At a robot's left elbow, the forearm's fork turns round a servo fixed in the upper arm. The gap between the fork's cheeks must be closed against fingers and view by a part that stays with the upper arm.

Datum: the elbow axis, and the middle plane between the cheeks.

- Servo: 30 mm wide front to back, 44 mm along the axis, ending 15 mm below it.
- Arm plates cover its sides out to 24 mm from the middle, and end 25 mm above the axis.
- On one side, two M3 screws into the servo, 32 mm above the axis and 22 apart, may hold this part too.
- Cheeks: inner faces 27 mm from the middle; a 22 mm boss reaches in to 23.8. Between them the fork is hollowed to a radius of 30.5 mm.
- The forearm folds from straight to 108°, to one side. A flat lead, 5.4 x 1.8 mm, runs round the servo's lower end into it.
- Only touch loads. 100 a year.

The part is a thin drum with ears and shelves, so it is sintered in PA12 and painted silver.

Its outside is 58.4 mm, which leaves 1.3 mm to the fork's hollow, and the wall is 1.6 mm. It is 47 mm wide and so stays 0.3 mm short of the boss on the cheek.

The top is open over 42 mm, so the drum slides up round the servo from below. Short lips on both sides stand 0.1 mm off the servo's case and keep the drum square. The shelves that join lips and ears to the drum run into its wall over their full height of 3.5 mm. If they were 1.2 mm shorter, they would meet it only with their upper corner, in a neck 0.9 mm thick.

Two ears, 1.2 mm thick, lie on the arm plate under the two servo screws. The drum needs no screws of its own, and the thin ears stay 1.8 mm inside the cheek. But they hold it at one end only, and the lips don't stop it from tilting up: with no other rest, a touch of 5 N from below, with the forearm fully folded, bends the ears until the drum's other end has risen 1.8 mm and rubs on the fork. So a 1.6 mm rib stands inside its bottom on either side of the lead's slot, from 6 to 21 mm off the middle plane. Both ribs end 0.2 mm below the servo and rest on it when the drum is pushed, so the other end rises only about 0.2 mm.

The lead has to follow the forearm, so a 7 mm slot runs round the middle. It starts 19° behind the straight position and ends about 107° ahead of it, and the wall beside it stays closed.

CAD program (CadQuery, mm):

```python
"""Elbow drum left."""

import cadquery as cq

# the large servo
NOSE, WIDTH, HEIGHT = 15, 30, 44
HOLES = [(32, -11), (32, 11)]
SPAR_T = 2
ELBOW_D = 60
DRUM_EAR = 1.2
SIDES = (1, -1)


def prism(corners, start, end):
    """Corners (y, z), extruded along X from start to end."""
    return cq.Workplane("YZ").workplane(offset=start).polyline(corners).close().extrude(end - start)


CLEAR = 3.4  # clearance holes
SPAR_FACE = HEIGHT / 2 + SPAR_T


def make_elbow_drum_left():
    """Closes the gap between the fork's cheeks; it straddles the elbow servo, and its ears lie under two of that servo's screws."""
    r, half = ELBOW_D / 2 - 0.8, WIDTH / 2 + 0.1
    drum = (
        cq.Workplane("YZ")
        .circle(r)
        .circle(r - 1.6)
        .extrude(23.5, both=True)
        .cut(cq.Workplane("XY").box(48, 2 * (half + 6), 40, centered=(True, True, False)))
    )
    for side in SIDES:
        rail = [(side * half, 2), (side * (half + 1.6), 2), (side * (half + 1.6), 14),
                (side * (half + 9.2), 14), (side * (half + 7.7), 17.5), (side * half, 17.5)]
        for x0, x1 in ((-21, -6), (6, 21)):
            drum = drum.union(prism(rail, x0, x1))
        ledge = [(side * y, z) for y, z in ((half, 14), (19, 14), (19, 17.5), (half, 17.5))]
        drum = drum.union(prism(ledge, 21, SPAR_FACE))
        ear = [(side * y, z) for y, z in ((6.5, 14), (19, 14), (19, 17.5), (15, 24), (15, 36), (6.5, 36))]
        drum = drum.union(prism(ear, SPAR_FACE, SPAR_FACE + DRUM_EAR))
        # a rib that rests on the servo when the drum is pushed up
        rib = (
            cq.Workplane("XY", origin=(side * 13.5, 0, 0.8 - r))
            .rect(15, 1.6)
            .extrude(r - 0.8 - NOSE - 0.2)
        )
        drum = drum.union(rib)
    screws = (
        cq.Workplane("YZ")
        .pushPoints([(y, x) for x, y in HOLES])
        .circle(CLEAR / 2)
        .extrude(30, both=True)
    )
    slot = prism([(0, 0), (14, -40), (-40, -40), (-40, 12)], -3.5, 3.5)  # slot for the lead
    return drum.cut(screws).cut(slot)


result = make_elbow_drum_left()
```
